- Grips a toothed belt against a moving carriage, so that the belt can draw a microplate back and forth.
- Datum: midway between two M3 threads in the carriage's flat side; u along the belt, v up, w outward, in mm.
- Threads: u ±4.5, v 0, at least 7 mm deep.
- The flat side (w 0) reaches from v −3.5 to 10.5. Below it a backing face, 18 mm wide, lies at w −1.2 and goes down to v −14.5.
- Belt: GT2, with teeth 0.75 mm high at 2 mm pitch; 1.4 mm thick, 6 mm wide, from v −13.5 to −7.5, with its back on the backing face.
- Pull along u: at most 0.25 N·m / 6.37 mm = 39 N, in both directions, with frequent reversals.
- At one end of travel a pulley flange of 16 mm diameter, top at v −6.2, has its axis at u −17.5, w 5.8.
- Under a cover, where splashes are rare. 300 a year.

The belt stands 0.2 mm proud of the carriage's flat side, so a flat plate screwed there would squeeze it. With friction of 0.3 on both faces, 39 N of pull needs 39 / (2 × 0.3) = 65 N of squeeze.

Such a plate must hold that force 10.5 mm below its screws, and bears on the carriage up to 9 mm above them. In 2 mm steel, 18 mm wide, it bends by 65 × 10.5² × 19.5 / (3 × 210,000 × 12) = 0.02 mm, far less than the squeeze.

But that grip has no margin. A flat plate touches only the crests of nine teeth, each about 1 mm × 6 mm. In rubber of about 5 MPa, the 0.18 mm of squeeze that is left gives 5 × 54 × 0.18 / 0.75 = 65 N, just what is needed. A belt or carriage 0.1 mm off takes away more than half of that, and rubber relaxes with time, so the belt could slip.

So the plate has teeth: from v −14.5 to −5 its inner face stands at w −0.6, with GT2 grooves across the belt, 0.8 mm deep at 2 mm pitch. The nine ridges between them take the pull, 39 / 9 = 4.3 N each, without relying on friction. They press 0.05 mm into the belt between its teeth. If belt or carriage is 0.1 mm off, a gap of 0.05 mm is the worst, and the teeth still mesh by 0.7 mm.

The steep flanks push the plate away with less than the pull of 39 N, and the ridges' squeeze adds 5 × 38 × 0.05 / 0.65 = 15 N. That is less than the 65 N above, so the plate bends by less than 0.02 mm. I use 3 mm DC01, laser-cut, milled on the inner face, deburred so that the ridges don't cut the belt, and zinc-plated, with no bends. The outer face is at w 2.

- **Width.** 18 mm matches the backing face and passes the pulley's flange with 1.3 mm to spare.
- **Height.** It runs from v −14.5, 1 mm below the belt, to v 9, so it bears on the carriage both above and below the screws.
- **Grooves.** They are 1.3 mm wide, about 0.1 mm more than the belt's teeth, with 0.5 mm radii for a 1 mm ball cutter. They run out at v −4, just below the carriage's flat side. The plate goes on along w, with the belt's teeth in the grooves.
- **Holes.** Two of 3.4 mm clear the M3 screws.
- **Corners.** They are rounded to 1 mm.

CAD program (build123d, mm):

```python
"""Belt clamp."""

from build123d import *

Z = Vector(0, 0, 1)
CUT = Mode.SUBTRACT
CLEAR = {2: 2.4, 3: 3.4, 4: 4.5, 5: 5.5}
SHEET = 2
CLAMP_SCREWS = (-4.5, 4.5)


def outline(points):
    """A face through (x, y) or (x, y, corner radius)."""
    with BuildSketch() as sketch:
        Polygon(*[p[:2] for p in points], align=None)
        for x, y, radius in (p for p in points if len(p) == 3 and p[2]):
            fillet(sketch.vertices().sort_by_distance((x, y, 0))[0], radius)
    return sketch.sketch


def slab(points, start, end, plane=Plane.XY, taper=0, mode=Mode.ADD):
    """An outline drawn at start and extruded to end, along the plane's normal."""
    face = (plane.offset(start) * (outline(points) if isinstance(points, list) else points)).face()
    way = plane.z_dir * (end - start)
    face = face if face.normal_at().dot(way) > 0 else -face
    add(extrude(face, way.length, taper=taper, mode=Mode.PRIVATE), mode=mode)


def block(x0, x1, y0, y1, z0, z1, r=0, **how):
    slab([(x0, y0, r), (x1, y0, r), (x1, y1, r), (x0, y1, r)], z0, z1, **how)


def rods(places, way, d, length, mode=Mode.ADD):
    add([Solid.make_cylinder(d / 2, length, Plane(origin=p, z_dir=way)) for p in places], mode=mode)


def holes(places, way, d, depth):
    rods(places, way, d, depth, CUT)


with BuildPart() as part:
    block(-9, 9, -14.5, 9, -0.6, SHEET, 1)
    block(-10, 10, -5, 10, -1, 0, mode=CUT)  # the face that lies on the carriage
    for u in range(-9, 10, 2):  # grooves for the belt's teeth
        block(u - 0.65, u + 0.65, -2, 0.2, 4, 15, 0.5, plane=Plane.XZ, mode=CUT)
    holes([(u, 0) for u in CLAMP_SCREWS], Z, CLEAR[3], SHEET)

result = part.part
```
